- Gives a rotomoulded spray tank an accurate filler mouth: it carries the cap's thread, the sealing face and a strainer.
- Datum: on the axis of the tank's neck, 19 mm below its top, z up along the axis. The neck runs on below z = 0.
- Neck: HDPE, 117 mm outside, top at z = 19, mouth 98 mm. Its surface is only as true as rotomoulding leaves it.
- Strainer: flange 123 × 2 mm, basket 94 mm across; it lifts out by hand.
- Cap: screws on outside with a 135 × 6 mm trapezoidal thread. Its gasket, 120 to 134.5 mm across, must meet a flat face at z = 34. Screwed home, its skirt, 140 mm across outside, comes down to z = 14.
- The cap's tether needs a 3 mm hole.
- Loads: 4 N m from a hand on the cap; 20 mbar inside.
- Permanently leak-tight on the tank, in farm chemicals.
- Quantity: 1,000 a year.

A permanent tight joint to an HDPE neck means a weld, so the ring is HDPE too. It is injection moulded, and only the surfaces that must be true are cut on the lathe: thread and sealing face, with 0.4 mm of stock.

The skirt slips over the neck with 0.8 mm of play all round, enough for an uneven rotomoulded surface. A 3 mm shelf rests on the neck's top, with a 100 mm opening for the basket. The strainer's flange lies on it at z = 22, in a 125.5 mm bore, so it sits below the sealing face and out of the gasket's way.

About 2.5 mm of wall remains between the thread's root and the bore. The thread starts from a relief cut at 45°. A chamfer at the top leads the cap on, and leaves a flat about 2.2 mm wide for the gasket.

A thin web carries the tether's eye, 68 mm from the axis. The skirt also has a window, 28 × 5.5 mm, which needs a slide in the mould.

CAD program (CadQuery, mm):

```python
"""Neck ring."""

import math
import cadquery as cq

SHUT_OFF = 4  # the lean at which the halves of a mould meet
THREAD_FLANK = 15
NECK_D = 117
NECK_HEIGHT = 19
RING_D, RING_HEIGHT = 124, 34
RING_SHELF, RING_MOUTH, RING_BORE, RING_PLAY = 3, 100, 125.5, 0.8
RING_WINDOW, RING_EYE, RING_WEB = (28, 5.5, 8), (68, 11, 6, 3), 3  # width, height, level; radius out, diameter, level, hole
CAP_THREAD = 135
CAP_PITCH = 6
CAP_ROOTS = (130.6, 135.6)
CAP_FLAT = 2.6
CAP_START = 16.5
RING_RELIEF, RING_CHAMFER, RING_STOCK = (130, 13.5), 2.3, 0.4  # diameter, level


def lean(degrees):
    return math.tan(math.radians(degrees))


def oblong(length, width, radius):
    """A rounded oblong."""
    return cq.Sketch().rect(length, width).vertices().fillet(radius)


def grown(size, by):
    return size[0] + 2 * by, size[1] + 2 * by, size[2] + by


def pad(size, height, draft):
    """A rounded oblong standing on z = 0 that widens upward."""
    top = oblong(*grown(size, height * lean(draft))).moved(cq.Location((0, 0, height)))
    return cq.Workplane("XY").placeSketch(oblong(*size), top).loft()


def turned(profile):
    """A solid of revolution from (radius, place along the axis) corners."""
    return cq.Workplane("XZ").polyline(profile).close().revolve(360, (0, 0, 0), (0, 1, 0))


def thread_groove(crest, root, pitch, flat, start, turns):
    """Turns of a right-hand trapezoidal groove about z; its middle passes +x at the level start."""
    mouth = crest / 2 + 0.3
    half = flat / 2 + (mouth - root / 2) * lean(THREAD_FLANK)
    turn = (
        cq.Workplane("XZ")
        .polyline([(root / 2, -flat / 2), (mouth, -half), (mouth, half), (root / 2, flat / 2)])
        .close()
        .sweep(cq.Wire.makeHelix(pitch, pitch, root / 2), isFrenet=True)
    )
    return [turn.translate((0, 0, start + k * pitch)) for k in range(turns)]


def ring_profile():
    """The neck ring."""
    top, shelf, r = RING_HEIGHT, NECK_HEIGHT + RING_SHELF, CAP_THREAD / 2
    return [
        (NECK_D / 2 + RING_PLAY + 0.2, 0),
        (RING_D / 2 - 0.3, 0),
        (RING_D / 2, NECK_HEIGHT),
        (r, NECK_HEIGHT),
        (r, top - RING_CHAMFER),
        (r - RING_CHAMFER, top),
        (RING_BORE / 2 + 0.2, top),
        (RING_BORE / 2, shelf),
        (RING_MOUTH / 2 + 0.1, shelf),
        (RING_MOUTH / 2, NECK_HEIGHT),
        (NECK_D / 2 + RING_PLAY, NECK_HEIGHT),
    ]


def ring_window(reach=9):
    width, height, level = RING_WINDOW
    return pad((width, height, 2), reach, 2).rotate((0, 0, 0), (1, 0, 0), 90).translate((0, 6 - RING_D / 2, level))


def ring_parting(stock):
    """The cone on which the mould parts, from the middle of the eye to the underside of the thread."""
    r = CAP_THREAD / 2 + stock + 0.1
    return [(r + (NECK_HEIGHT - RING_EYE[2]) * lean(SHUT_OFF), RING_EYE[2]), (r, NECK_HEIGHT)]


(out, d, height, hole), (relief, level) = RING_EYE, RING_RELIEF

# a web and an eye for the cap's tether
parting = ring_parting(RING_STOCK)
eye = cq.Workplane("XZ", origin=(out, 0, height))
ring = (
    pad((10, RING_WEB, 0.8), NECK_HEIGHT, 1)
    .translate((RING_D / 2 + 3.5, 0, 0))
    .cut(turned([*parting, (out + d, NECK_HEIGHT), (out + d, -1), (parting[1][0] - 0.1, -1)]))
    .union(eye.circle(d / 2).extrude((RING_WEB - 0.4) / 2, both=True))
    .cut(eye.circle(hole / 2).extrude(RING_WEB, both=True))
)

ring = (
    ring.union(turned(ring_profile()))
    .cut(ring_window())
    .cut(
        turned(
            [
                (relief / 2, level),
                (out + d, level),
                (out + d, NECK_HEIGHT + out + d - relief / 2),
                (relief / 2, NECK_HEIGHT),
            ]
        )
    )
)
for turn in thread_groove(CAP_THREAD, CAP_ROOTS[0], CAP_PITCH, CAP_FLAT, CAP_START, 4):
    ring = ring.cut(turn)

result = ring
```
